The drive unit of a small tug swivels in a bridge, an 8 mm steel plate that hangs a little below the two frame rails. One of these pieces on each side joins bridge and rail for good. Heights are from the bridge's top face.

- The rail's inner face runs from 13 to 43 mm, with corners rounded by 4 mm; the two rails are 284 mm apart inside. The bridge's edge lies in the same vertical plane, and is straight for 101 mm.
- The deck covers the rail at 43 mm.
- Large holes in the bridge begin 15 mm in from its edge.
- The wheels can push with 420 N in any direction at floor level, 168 mm below the top face. The suspension adds 460 N upward, shared by both sides.
- Rails and bridge are mild steel.
- 240 a year.

What is needed is a short upright between two steel pieces, so I use a plain S235 plate, laser-cut and welded to both. It stands on the bridge and lies flat against the rail.

It is 100 mm long, almost the bridge's whole edge, and 36 mm high. That laps the rail by 23 mm and leaves 7 mm below the deck for a weld along the top. The upper corners are rounded by 5 mm.

Stress doesn't set the thickness. If the rails held the bridge's ends rigidly, the side push would bend one plate with 420 × 0.168 / 4 = 18 N m, and the suspension with 460 × 0.284 / 8 = 16 N m. At 6 mm thick and 100 mm long, this is about 57 MPa. The 6 mm suits a fillet weld to the 8 mm bridge, and leaves 9 mm beside it before the bridge's holes begin.

CAD program (FreeCAD, mm):

```python
"""Hanger, drawn lying flat: y is the height above the bridge's top face, z the thickness."""

import FreeCAD as App
import Part
from FreeCAD import Vector

BRIDGE_X = 55
HANGER_T, HANGER_H = 6, 36

hanger = Part.makeBox(2 * (BRIDGE_X - 5), HANGER_H, HANGER_T, Vector(-BRIDGE_X + 5, 0, 0))
corners = [
    e
    for e in hanger.Edges
    if abs(e.CenterOfMass.y - HANGER_H) < 1e-6 and abs(e.CenterOfMass.z - HANGER_T / 2) < 1e-6
]
hanger = hanger.makeFillet(5, corners)

result = hanger
Part.show(result)
```
